- Job: fixed half of a rotary valve. It joins the burette cylinder to the bottle, for filling, or to the dosing tip.
- Datum: valve axis, z = 0 on the steel head plate below; the cylinder lies toward -y.
- A rotor with a 12 mm face is pressed up against z = 0 with 60 N. Its groove joins the centre to a point 4 mm out, at (-2.83, -2.83) or (2.83, -2.83).
- A sealing ring, 18.5 mm outside, presses on the same face.
- The cylinder's tube arrives from the -y side at x = 0, z = 6.8, with an M6 flanged fitting.
- Bottle and tip tubes have M6 flanged fittings from above at (±11, -2.83).
- The plate has M3 threads at (±12, -11.5) and (±12, 8).
- The cover leaves 42 mm of width and 11.5 of height.
- Pressure up to 15 bar; acids, alkalis, solvents. No metal may be wetted.
- 1,500 a year.

Every joint in the liquid path could leak, so the passages are drilled in one solid block. PTFE resists all the titrants. It is milled, and the underside is lapped because the rotor seals on it.

The block is 41.3 mm wide and 11.3 thick, just inside the cover. Three upright holes of 1.5 mm open on the valve's face. The centre one meets a level hole at z = 6.8 from the cylinder's port. The other two meet level holes at z = 3.5, drilled in from the sides and closed there by M4 plugs. The two levels keep 1.7 mm of height between them.

The M6 ports have flat floors for flanged tubes. The upper ones stop at z = 5.5, above the level holes.

PTFE creeps under screws. Four 7.4 mm counterbores therefore take spring washers, with 6.5 mm of material beneath. The screws stand round the valve, outside the sealing ring.

CAD program (build123d, mm):

```python
"""Manifold. Its flat underside is lapped: the valve's rotor runs on it. The middle port comes from the cylinder; two cross holes, plugged outside, lead to the fittings.
The origin is on the cylinder's axis, so the valve axis stands at y = 55; z = 0 is the underside."""

import math
from build123d import *

VALVE_GAP = 55
VALVE_TURN = 90
COVER_H = 19
COVER_WALL = 1.5
COVER_REAR_W, COVER_REAR_L, COVER_REAR_R, COVER_REAR_Y = 45, 38, 15, 52
PORT_X = 11
HEAD_PLATE_T, MANIFOLD_INSET, MANIFOLD_Y = 6, COVER_WALL + 0.35, 38.5
MANIFOLD_T = COVER_H - COVER_WALL - HEAD_PLATE_T - 0.2
MANIFOLD_SCREWS = [(side * 12, y) for y in (43.5, 63) for side in (-1, 1)]
WASHER_D = 7
MANIFOLD_SINK = 4.8
PASSAGE_D = 1.5
VALVE_PORT_R = 4
FILL_ANGLE = 45
CROSS_HOLE_D, CROSS_Z, PORT_FLOOR, PORT_L, PLUG_PORT_L = 1.6, 3.5, 5.5, 7, 6  # the manifold's level passages, and the depths of the flat-bottomed ports in its sides
LINK_Z = 6.8
UP = (Align.CENTER, Align.CENTER, Align.MIN)
DOWN = (Align.CENTER, Align.CENTER, Align.MAX)


def polar(r, angle):
    return r * math.cos(math.radians(angle)), r * math.sin(math.radians(angle))


def shifted(points, by):
    return [(x + by[0], y + by[1]) for x, y in points]


def bored(d, z0, z1, at=((0, 0),), mode=Mode.SUBTRACT):
    """Straight holes from z0 to z1."""
    with Locations(*[(x, y, min(z0, z1)) for x, y in at]):
        return Cylinder(d / 2, abs(z1 - z0), align=UP, mode=mode)


def radial(r, z, angle):
    """A place r from the axis whose z points outward."""
    return Rot(0, 0, angle) * Pos(r, 0, z) * Rot(0, 90, 0)


VALVE_AT = (0, VALVE_GAP)
VALVE_ANGLES = [FILL_ANGLE, FILL_ANGLE + VALVE_TURN]  # the rotor's two positions; its groove points the opposite way
VALVE_PORTS = shifted([polar(-VALVE_PORT_R, a) for a in VALVE_ANGLES], VALVE_AT)  # to the bottle, to the tip
PORT_Y = VALVE_PORTS[0][1]
PORTS = [(-PORT_X, PORT_Y), (PORT_X, PORT_Y)]
TAP_DRILL = {2.5: 2.05, 3: 2.5, 4: 3.3, 5: 4.2, 6: 5}


def port(d, deep, place):
    """A flat-bottomed port for a flanged tube or a plug; its mouth lies on z = 0 of place, which points outward."""
    with Locations(place):
        Cylinder(TAP_DRILL[d] / 2, deep, align=DOWN, mode=Mode.SUBTRACT)
        Cylinder(d / 2, deep - PORT_NOSE[d], align=DOWN, mode=Mode.SUBTRACT)


PORT_NOSE = {4: 1.1, 6: 1.5}  # the plain length under a port's thread
CROSS_OVER = CROSS_HOLE_D / 2  # a level passage runs just past the upright one that it meets
WASHER_SINK_D = WASHER_D + 0.4
MANIFOLD_HALF = COVER_REAR_W / 2 - MANIFOLD_INSET
LINK_PORT = Pos(0, MANIFOLD_Y) * radial(0, LINK_Z, -90)
PLUG_PORTS = [Pos(0, PORT_Y) * radial(MANIFOLD_HALF, CROSS_Z, angle) for angle in (180, 0)]
SIDE_PORTS = [(LINK_PORT, 6, PORT_L, VALVE_GAP - MANIFOLD_Y + CROSS_OVER),
              *((place, 4, PLUG_PORT_L, MANIFOLD_HALF - VALVE_PORTS[1][0] + CROSS_OVER) for place in PLUG_PORTS)]  # mouth, thread, port's depth, passage's depth


def manifold_plan():
    with BuildSketch() as outline:
        with Locations((0, COVER_REAR_Y)):
            RectangleRounded(2 * MANIFOLD_HALF, COVER_REAR_L - 2 * MANIFOLD_INSET, COVER_REAR_R - MANIFOLD_INSET)
        with Locations((0, MANIFOLD_Y)):
            Rectangle(COVER_REAR_W, COVER_REAR_L, align=(Align.CENTER, Align.MAX), mode=Mode.SUBTRACT)
    return outline.sketch


with BuildPart() as manifold:
    extrude(manifold_plan(), MANIFOLD_T)
    bored(PASSAGE_D, 0, LINK_Z, [VALVE_AT])
    bored(PASSAGE_D, 0, CROSS_Z, VALVE_PORTS)
    bored(PASSAGE_D, CROSS_Z, MANIFOLD_T, PORTS)
    for place, d, deep, passage_l in SIDE_PORTS:
        port(d, deep, place)
        with Locations(place):
            Cylinder(CROSS_HOLE_D / 2, passage_l, align=DOWN, mode=Mode.SUBTRACT)
    for x, y in PORTS:
        port(6, MANIFOLD_T - PORT_FLOOR, Pos(x, y, MANIFOLD_T))
    bored(3.2, 0, MANIFOLD_T, MANIFOLD_SCREWS)
    bored(WASHER_SINK_D, MANIFOLD_T - MANIFOLD_SINK, MANIFOLD_T, MANIFOLD_SCREWS)

result = manifold.part
```
